Each side brush of a robot vacuum needs a stiff centre that joins three soft TPE arms to the gearbox shaft. Take the shaft's lower end as datum, 6.5 mm above the floor. The shaft is a 5.4 mm square for 6.2 mm, then round and 8 mm thick, with a hole for a 2.9 mm screw in its end. The hub turns in a 28 mm opening of the bottom cover, whose underside lies 2 to 7 mm above the datum. The arms are 5 mm wide, 120 degrees apart, and spring from a common ring with radii of 4.8 and 6.8 mm; they leave the hub at its underside. The brush runs at 160 rpm, and a jam brings 0.15 N m. Hair, grit and damp are normal, and owners replace the brush. Two per robot make 80,000 a year.

The hub passes torque from a square shaft into soft arms, and it has to come off for replacement. It is moulded in ABS and then lies in a second mould, where the TPE is injected onto it.

A socket of 5.5 mm square and 6 mm deep takes the torque: 0.15 N m loads its flats with under 3 MPa. One screw from below holds the hub, through a 1.8 mm web that is clamped against the shaft's end. The screw's head lies in a pocket, clear of the floor.

Grooves in the underside take the ring and the three arms, so the arms are driven by the grooves' walls as well as by the bond. The hub is 26 mm across, 1 mm clear of the cover all round, and most of its rim stands up into the opening, which leaves hair only a narrow way to the shaft. The space between rim and socket is hollow, which keeps the walls even.

The model, in CadQuery:

```python
"""Brush hub. It takes the square and the screw; the soft arms are moulded into its grooves.
z runs up from the floor, so the shaft's lower end, the datum, lies at z = 6.5."""

import cadquery as cq

WALL = 2.0
RIB_DRAFT = 0.6
BLEND = WALL / 2
CLEAR = 3.2
SQUARE = 5.4
BRUSH_ARMS = 3
HUB_R = 13
BRUSH_SEAT_Z, HUB_WAIST, HUB_TOP, BRUSH_ARM_W, BRUSH_RING = 6.5, 5.5, 13, 5, (4.8, 7)


def hub_grooves():
    """A ring and three arms, as far as the hub's rim."""
    inner, outer = BRUSH_RING
    plan = cq.Workplane("XY", origin=(0, 0, -1)).circle(outer - 0.2).extrude(11)
    arm = cq.Workplane("XY", origin=(0, 0, -1)).box(HUB_R + 2, BRUSH_ARM_W, 11, centered=(False, True, False))
    for k in range(BRUSH_ARMS):
        plan = plan.union(arm.rotate((0, 0, 0), (0, 0, 1), k * 360 / BRUSH_ARMS))
    return (
        cq.Workplane("XZ")
        .polyline([(HUB_R + 0.4, 7), (11, 4.9), (outer, 3), (inner, 3), (inner, 0), (HUB_R + 0.4, 0)])
        .close()
        .revolve(360, (0, 0, 0), (0, 1, 0))
        .intersect(plan)
    )


profile = (
    cq.Sketch()
    .polygon([(0, 2), (7, 2), (11.4, 3.6), (HUB_R, HUB_WAIST), (HUB_R - 0.2, HUB_TOP), (HUB_R - 1.8, HUB_TOP),
              (HUB_R - 2, 7.2), (7, 4.6), (5.2, 4.6), (5, BRUSH_SEAT_Z + 6), (0, BRUSH_SEAT_Z + 6), (0, 2)])
    .vertices(cq.selectors.BoxSelector((5.1, 4.5, -1), (HUB_R - 1.9, 7.3, 1)))
    .fillet(BLEND)
)
hub = cq.Workplane("XZ").placeSketch(profile).revolve(360, (0, 0, 0), (0, 1, 0))

square = (
    cq.Workplane(cq.Plane((0, 0, BRUSH_SEAT_Z + 6), (1, 0, 0), (0, 0, -1)))
    .rect(SQUARE + 0.1, SQUARE + 0.1)
    .extrude(6, taper=RIB_DRAFT)
)
screw_head = (
    cq.Workplane("XY", origin=(0, 0, 2))
    .rect(6.2, 6.2)
    .extrude(BRUSH_SEAT_Z - 1.8 - 2)
    .edges("|Z")
    .fillet(1)
)
screw = cq.Workplane("XY", origin=(0, 0, 2)).circle(CLEAR / 2).extrude(BRUSH_SEAT_Z - 2)

result = hub.cut(hub_grooves()).cut(square).cut(screw_head).cut(screw)
```
